The battery hold-down bolts pass vertically through aluminium box girders, 40 × 40 mm with 3 mm walls. Tightening an M8 bolt would pull the two walls together and the bolt would go slack. We need a piece inside the girder at each bolt that carries the squeeze. The clamp force is about 12 kN; the batteries add less than 1 kN per bolt at 3 g. Underneath, a lock nut 13 mm across flats bears directly on it, without a washer. On top lies a 3 mm battery bed. The girder's holes will be cut to suit your piece, which is welded in. It sits in a damp bay. Eight per boat, 48 a year.

This is a column in compression, so a plain length of tube is enough: 6061, sawn square, with no further work.

It is 40 mm long, flush with both faces of the girder, so bolt and nut press on the sleeve and not on the thin walls. The weld round each end stands proud, and is ground flush before the bed and the nuts go on. The 9 mm bore clears an M8 bolt. The outside is 16 mm because the nut has a flange whose bearing face is at least 15.8 mm across, and this should land wholly on the end face. The flange's rim, up to 17.9 mm across, reaches over the ground weld.

The section is π/4 × (16² − 9²) = 137 mm², so 12 kN gives 87 MPa. Right under a plain lock nut, whose bearing face may be only 11.6 mm across, it could reach 285 MPa, and metal softened by the weld yields at about 115 MPa. The sleeve would bed in there and the bolt would lose much of its clamp force. The designer of the battery straps is therefore asked for flanged M8 lock nuts, ISO 7043 in A4 stainless steel. They too are 13 mm across flats and bear directly on the sleeve, on π/4 × (15.8² − 9²) = 132 mm², which brings the pressure down to 91 MPa. Such a nut is about 11 mm high, and strap, bed and girder take 5 + 3 + 40 = 48 mm, so a 60 mm bolt would end less than one thread beyond it; the same designer is asked for 65 mm bolts. That leaves about a fifth in hand, and the nuts are still checked after the first trips. A 15 mm tube would leave only 113 mm² under the flange, and 106 MPa.

The model, in CadQuery:

```python
"""Girder sleeve."""

import cadquery as cq

GIRDER = 40
GIRDER_SLEEVE = (16, 3.5)


def tube(d, wall, z0, z1):
    return (
        cq.Workplane("XY", origin=(0, 0, z0))
        .circle(d / 2)
        .circle(d / 2 - wall)
        .extrude(z1 - z0)
    )


# Both ends are welded to the girder and ground flush; a flanged M8 lock nut bears on the lower one
result = tube(*GIRDER_SLEEVE, -GIRDER / 2, GIRDER / 2)
```
